When a robot's base axis overruns, a dog on the turning part strikes this stop and the stop must give way before the iron castings do, at somewhere between 8 and 25 kN. It stands in a 22 mm bore, 32 mm deep, in the base, 208 mm from the swing axis, where an M6 set screw presses on it from the side 10 mm below the face, and it carries a polyurethane sleeve of 32 mm outside and 40 mm height. The dog strikes between 21 and 38 mm above the face with about 160 J, the drive alone can push with 5.9 kN, a fitter must be able to replace the stop on site, and 400 a year are needed for new arms.

This piece is meant to be spoiled, so it should be simple and soft. I turn it from S235 bar and do not harden it; a hard pin could snap or pass the blow on to the casting.

The bore sets the diameter at 22 mm, less 0.04 so that it slides in by hand. Its plastic moment is 235 × 22³ / 6 = 417 N m. With the blow at a mean height of 29.5 mm, it yields at 417 / 0.0295 = 14 kN. That is well above the drive's 5.9 kN, and it leaves room for bar that is stronger than its grade. At 14 kN, 160 J bends it by about 11 mm if the drive has cut out, and further if it still pushes.

It is 72 mm long: 32 in the bore and 40 under the sleeve. Both ends have a 1 mm chamfer, to enter the bore and to take the sleeve. There is no head or thread, so the set screw alone holds it.

CAD program (build123d, mm):

```python
"""Stop pin."""

import math
from collections import namedtuple
from build123d import *

V = Vector
X, Y, Z, ORIGIN = V(1, 0, 0), V(0, 1, 0), V(0, 0, 1), V(0, 0, 0)
ADD = Mode.ADD
CUT = Mode.SUBTRACT
Holes = namedtuple("Holes", "name spots way d depth kind", defaults=("drill",))
Groove = namedtuple("Groove", "name at way bore cord")


def facing(at, way):
    """The work plane at a point, looking along a direction."""
    across = Y if abs(way.X) > 0.5 else X
    return Plane(at, x_dir=across - way * across.dot(way), z_dir=way)


PLAY = 0.02
PITCH = {3: 0.5, 4: 0.7, 5: 0.8, 6: 1, 8: 1.25, 10: 1.5, 12: 1.75}
GROOVES = {1: (0.75, 1.3), 1.5: (1.1, 2), 2: (1.5, 2.65)}  # an O-ring's cord: its groove's depth and width
STOP_PIN_D = 22
STOP_PIN_SUNK = 32
STOP_SLEEVE = (32, 40)
STOP_PIN = [(0, -STOP_PIN_SUNK), (STOP_PIN_D - 2 * PLAY, -STOP_PIN_SUNK, 1), (STOP_PIN_D - 2 * PLAY, STOP_SLEEVE[1], 1), (0, STOP_SLEEVE[1])]


def outline(size):
    """A circle, or a rectangle (width, height, corner radius)."""
    with BuildSketch() as sketch:
        if not isinstance(size, tuple):
            Circle(size / 2)
        elif not size[2]:
            Rectangle(*size[:2])
        elif size[2] >= min(size[:2]) / 2:
            SlotOverall(max(size[:2]), min(size[:2]), rotation=90 * (size[1] > size[0]))
        else:
            RectangleRounded(*size)
    return sketch.sketch.face()


def pad(at, way, shape, height, mode=ADD, draft=0):
    """Extrudes a face or an outline from a work plane."""
    face = shape if isinstance(shape, Face) else outline(shape)
    if draft and not isinstance(shape, (Face, tuple)):
        return spin([(0, 0), (shape, 0), (shape - 2 * height * math.tan(math.radians(draft)), height), (0, height)], at, way, mode)
    return extrude(facing(at, way) * face, height, dir=way, taper=draft, mode=mode)


def spin(profile, at=ORIGIN, way=Z, mode=ADD):
    """Revolves a section of (diameter, height) points."""
    plane = facing(at, way)
    return revolve(Face(Wire.make_polygon([plane.from_local_coords((d / 2, 0, z)) for d, z in chamfered(profile)])), Axis(at, way), mode=mode)


def chamfered(profile):
    """A section's points, with a chamfer at each corner that has a third size."""
    out = []
    for k, (d, z, *size) in enumerate(profile):
        for e, w, *_ in (profile[k - 1], profile[(k + 1) % len(profile)]) if size else ():
            share = size[0] / math.hypot((e - d) / 2, w - z)
            out.append((d + (e - d) * share, z + (w - z) * share))
        out += [] if size else [(d, z)]
    return out


def ring(bore, d, z0, z1):
    return [(bore, z0), (d, z0), (d, z1), (bore, z1)]


def pilot_drill(holes):
    """Diameter and depth of the drill that goes ahead of a tap or reamer."""
    pitch = PITCH.get(holes.d, 1.5)
    return {"drill": (holes.d, holes.depth), "ream": (holes.d - 0.1, holes.depth + 1), "tap": (holes.d - pitch, holes.depth + 2 * pitch)}[holes.kind]


def machine(cuts):
    """Cuts a list of seats, grooves and holes into the piece."""
    seats, holes = [], []
    for cut in cuts:
        if isinstance(cut, Holes):
            d, depth = pilot_drill(cut)
            hole = spin([(0, 0), (cut.d, 0), *([(cut.d, -cut.depth), (d, -cut.depth), (d, -depth)] if cut.kind == "tap" else [(cut.d, -depth)]), (0, -depth)], mode=Mode.PRIVATE)
            holes += [facing(p, cut.way) * hole for p in cut.spots]
        elif isinstance(cut, Groove):
            (depth, width), middle = GROOVES[cut.cord], cut.bore + cut.cord
            seats.append(spin(ring(middle - width, middle + width, -depth, 0), cut.at, cut.way, Mode.PRIVATE))
        elif cut.lead:
            seats.append(spin([(0, 0), (cut.size, 0), (cut.size, cut.depth - cut.lead), (cut.size + 2 * cut.lead, cut.depth), (0, cut.depth)], cut.at, cut.way, Mode.PRIVATE))
        else:
            seats.append(pad(cut.at, cut.way, Rot(0, 0, cut.turn) * outline(cut.size), cut.depth, Mode.PRIVATE))
    for tools in filter(None, (seats, holes)):
        add(tools, mode=CUT)


section = STOP_PIN
cuts = ()

with BuildPart() as piece:
    spin(section)
    machine(cuts)

result = piece.part
```
